Between two lugs 9.3 mm apart, a sprung latch pin of 3.98 mm carries a clip, 7 mm across and 0.6 mm thick, which rests on the lower lug. The part wanted sits loose on that clip, takes the lower end of a coil spring (7 mm outside, 5.8 mm inside, 3.3 mm long when solid, up to 9.5 N) and stops the pin's lift at 3.5 mm by meeting the upper lug, before the spring goes solid. It works in a damp workshop, in a run of 2,000 a year.

Two jobs give two diameters. A flange 7.5 mm across and 0.8 mm thick covers the clip and seats the whole spring. A sleeve inside the spring is the stop.

The height follows from the lift: 9.3 - 0.6 - 3.5 = 5.2 mm. At full lift the spring still has 4.4 mm above the flange, clear of its solid 3.3 mm, so the user feels a firm stop and the coils are never crushed.

The sleeve is 5.4 mm outside, 0.2 mm clear of the coils all round. The bore is 4.1 mm, loose on the pin, which leaves a wall of 0.65 mm. It is turned and drilled from free-cutting steel bar, faced in a second chucking, then tumbled and blackened.

CAD program (CadQuery, mm):

```python
"""Latch collar."""

import cadquery as cq

GAP_Z0 = 23
GAP_Z1 = 32.3
PIN_D = 4
LIFT = 3.5
CLIP_T = 0.6
COLLAR_D, COLLAR_T, COLLAR_BORE, COLLAR_Z = 7.5, 0.8, PIN_D + 0.1, GAP_Z0 + CLIP_T
SLEEVE_D, COLLAR_H = 5.4, GAP_Z1 - COLLAR_Z - LIFT  # the collar's sleeve stops the lift

result = (
    cq.Workplane("XY")
    .circle(COLLAR_D / 2)
    .circle(COLLAR_BORE / 2)
    .extrude(COLLAR_T)
    .union(
        cq.Workplane("XY")
        .circle(SLEEVE_D / 2)
        .circle(COLLAR_BORE / 2)
        .extrude(COLLAR_H)
    )
)
```
